This housing of a hydraulic three-jaw lathe chuck turns at 4,000 rpm in coolant, inside a 280 mm circle; 1,500 are needed a year. Measured back from its front face, it holds a flush cover 133.7 mm across and 10 thick (three M6 screws on 120 mm), three jaws 39.96 wide and 58.5 deep with rails 61 across from 24.02 to 40.98, and a 99.96 mm plunger that must stop at 17 under 32 kN while its 91 mm nose runs on. At 84 sits a plate with a 220 mm register 5 high, held on a 171.4 mm circle by three M8 screws midway between jaws and six M16 x 100 screws from the front, 15° either side of them; an M20 x 30 low-head screw at radius 75 reaches forward to 42.5, into the hollow back of each jaw, each jaw grips with 36 kN 25 mm ahead of the face, and users add six M10 work stops and an M10 lifting eye.

Sliding faces must be hard while the threads stay tough, so I use a 42CrMo4 forging, tempered, turned and milled, with only the guideways and bore induction-hardened and then ground. The guideways are 40 mm wide and 59 deep, with rail slots 62 wide and 17 high. They run from bore to rim, so a T-slot cutter and a grinding wheel can pass. Behind them 25 mm of steel remains: 11.5 for the sunk M20 heads and 13.5 for their threads.

The 100 mm bore ends at a 92 mm opening, 17 mm behind the face. That ledge takes the plunger's 32 kN, and a 3 x 0.3 mm undercut beside it gives the wheel room.

The M16 heads sink 30 mm, which puts the screw tips 46 mm behind the plate's seat. The work stop holes lie on a 224 mm circle, outside the bolt heads. The rim has three M10 lifting holes, 18 deep, one midway between each pair of jaws. The eye needs only one, but a lone hole, with the eye taken out, would leave the body about 11 g light at a radius of 116 mm, which would pull round with some 230 N at 4,000 rpm. Three alike cancel out. The outside is 254 mm, with 2 mm chamfers.

CAD program (build123d, mm):

```python
"""Body."""

from math import radians, tan
from build123d import *

JAWS = 3
JAW_ANGLES = [360 / JAWS * i for i in range(JAWS)]
BETWEEN = 180 / JAWS  # from a jaw to midway between two
EDGE = 0.5  # small chamfers
LEAD_IN = 1  # chamfers at seats and fine threads
POINT = 140  # drill points
PITCH = {4: 0.7, 6: 1, 8: 1.25, 10: 1.5, 12: 1.75, 16: 2, 20: 2.5}  # ISO coarse threads
BODY_D, BODY_H, RIM_CHAMFER = 254, 89, 2
BORE_D = 100
SHOULDER_D, SHOULDER_Z = 92, -17  # the bore's floor ends the opening stroke
UNDERCUT_W, UNDERCUT_H = 3, 0.3  # grinding reliefs
RECESS_D, RECESS_H = 220, 5  # register of a 10 in power chuck
RECESS_Z = RECESS_H - BODY_H
WAY_W, WAY_H = 40, 59
RAIL_W, RAIL_Z, RAIL_H = 62, -24, 17
RING_DS, RING_DEPTH = (140, 202), 0.4
BOLT_CBORE = 26
BOLT_CIRCLE, NOSE_GRID = 171.4, 30  # ISO 702-1 A2-8
BOLT_ANGLES = [a + BETWEEN + side * NOSE_GRID / 2 for a in JAW_ANGLES for side in (-1, 1)]
BOLT_HOLE = 17.5
BOLT_SINK = 30
FACE_TAP, FACE_TAP_CIRCLE, FACE_TAP_L = 10, 224, 15  # for work stops
EYE_TAP, EYE_Z, EYE_TAP_L = 10, -52, 18  # for a DIN 580 lifting eye
STOP_D = 20
STOP_R = 75
STOP_CBORE = 32
STOP_SINK = 11.5
COVER_D = 134
COVER_H = 10
COVER_SCREW_D = 6
COVER_CIRCLE = 120
COVER_TAP_L = 11
ADAPTER_SCREW_D = 8
ADAPTER_TAP_L = 14
UP = (Align.CENTER, Align.CENTER, Align.MIN)
DOWN = (Align.CENTER, Align.CENTER, Align.MAX)
BELOW = (Align.CENTER, Align.MAX)


def drilling(d, depth):
    """A drilled hole with its point, down from the origin."""
    with BuildPart() as hole:
        with BuildSketch(Plane.XZ):
            Polygon((0, 0), (0, -depth - d / 2 / tan(radians(POINT / 2))), (d / 2, -depth), (d / 2, 0), align=None)
        revolve(axis=Axis.Z)
    return hole.part


def core_depth(d, length):
    return length + 3 * PITCH[d]


def tapping(d, length):
    """A blind tapped hole, down from the origin."""
    core = drilling(d - PITCH[d], core_depth(d, length))
    with BuildPart() as hole:
        Cylinder(d / 2, length, align=DOWN)
        add(core)
    return hole.part


def circles(part, d, *heights):
    """The round edges of diameter d at these heights."""
    return [e for e in part.edges().filter_by(GeomType.CIRCLE)
            if abs(2 * e.radius - d) < 0.001 and any(abs(e.arc_center.Z - z) < 0.001 for z in heights)]


with BuildPart() as body:
    Cylinder(BODY_D / 2, BODY_H, align=DOWN)
    chamfer(circles(body, BODY_D, 0, -BODY_H), RIM_CHAMFER)
    CounterBoreHole(SHOULDER_D / 2, COVER_D / 2, COVER_H)
    with Locations((0, 0, SHOULDER_Z)):
        Cylinder(BORE_D / 2, BODY_H, align=DOWN, mode=Mode.SUBTRACT)
        Cylinder(BORE_D / 2 + UNDERCUT_H, UNDERCUT_W, align=DOWN, mode=Mode.SUBTRACT)
    rear = Plane((0, 0, RECESS_Z), x_dir=(1, 0, 0), z_dir=(0, 0, -1))
    with Locations(rear):
        Cylinder(RECESS_D / 2, RECESS_H, align=UP, mode=Mode.SUBTRACT)
    chamfer(circles(body, COVER_D, 0) + circles(body, RECESS_D, -BODY_H), EDGE)
    chamfer(circles(body, BORE_D, RECESS_Z), LEAD_IN)
    # Setting rings
    with BuildSketch(Plane.XZ):
        with Locations([(d / 2, 0) for d in RING_DS]):
            Polygon((RING_DEPTH, 0), (-RING_DEPTH, 0), (0, -RING_DEPTH), align=None)
    revolve(axis=Axis.Z, mode=Mode.SUBTRACT)
    # Guideways
    with BuildSketch(*[Plane.YZ.rotated((0, 0, a)) for a in JAW_ANGLES]):
        Rectangle(WAY_W, WAY_H, align=BELOW)
        with Locations((0, RAIL_Z)):
            Rectangle(RAIL_W, RAIL_H, align=BELOW)
    extrude(amount=BODY_D, mode=Mode.SUBTRACT)
    # Mounting bolts and work stop holes
    for start in BOLT_ANGLES[:2]:
        with PolarLocations(BOLT_CIRCLE / 2, JAWS, start):
            CounterBoreHole(BOLT_HOLE / 2, BOLT_CBORE / 2, BOLT_SINK)
            CounterSinkHole(BOLT_CBORE / 2, BOLT_CBORE / 2 + EDGE, BOLT_SINK, 90)
        with PolarLocations(FACE_TAP_CIRCLE / 2, JAWS, start):
            add(tapping(FACE_TAP, FACE_TAP_L), mode=Mode.SUBTRACT)
            CounterSinkHole(FACE_TAP / 2, FACE_TAP / 2 + EDGE, FACE_TAP_L, 90)
    # Lifting eye: it needs one hole, three keep the body in balance
    with Locations(*[Rot(0, 0, a + BETWEEN) * Pos(BODY_D / 2, 0, EYE_Z) * Rot(0, 90, 0) for a in JAW_ANGLES]):
        add(tapping(EYE_TAP, EYE_TAP_L), mode=Mode.SUBTRACT)
        CounterSinkHole(EYE_TAP / 2, EYE_TAP / 2 + EDGE, EYE_TAP_L, 90)
    # Cover screws, adapter screws and stop bolts
    with Locations((0, 0, -COVER_H)), PolarLocations(COVER_CIRCLE / 2, JAWS, BETWEEN):
        add(tapping(COVER_SCREW_D, COVER_TAP_L), mode=Mode.SUBTRACT)
    with Locations(rear), PolarLocations(BOLT_CIRCLE / 2, JAWS, BETWEEN):
        add(tapping(ADAPTER_SCREW_D, ADAPTER_TAP_L), mode=Mode.SUBTRACT)
    with Locations(rear), PolarLocations(STOP_R, JAWS):
        CounterBoreHole(STOP_D / 2, STOP_CBORE / 2, STOP_SINK, -RECESS_Z - WAY_H)

result = body.part
```
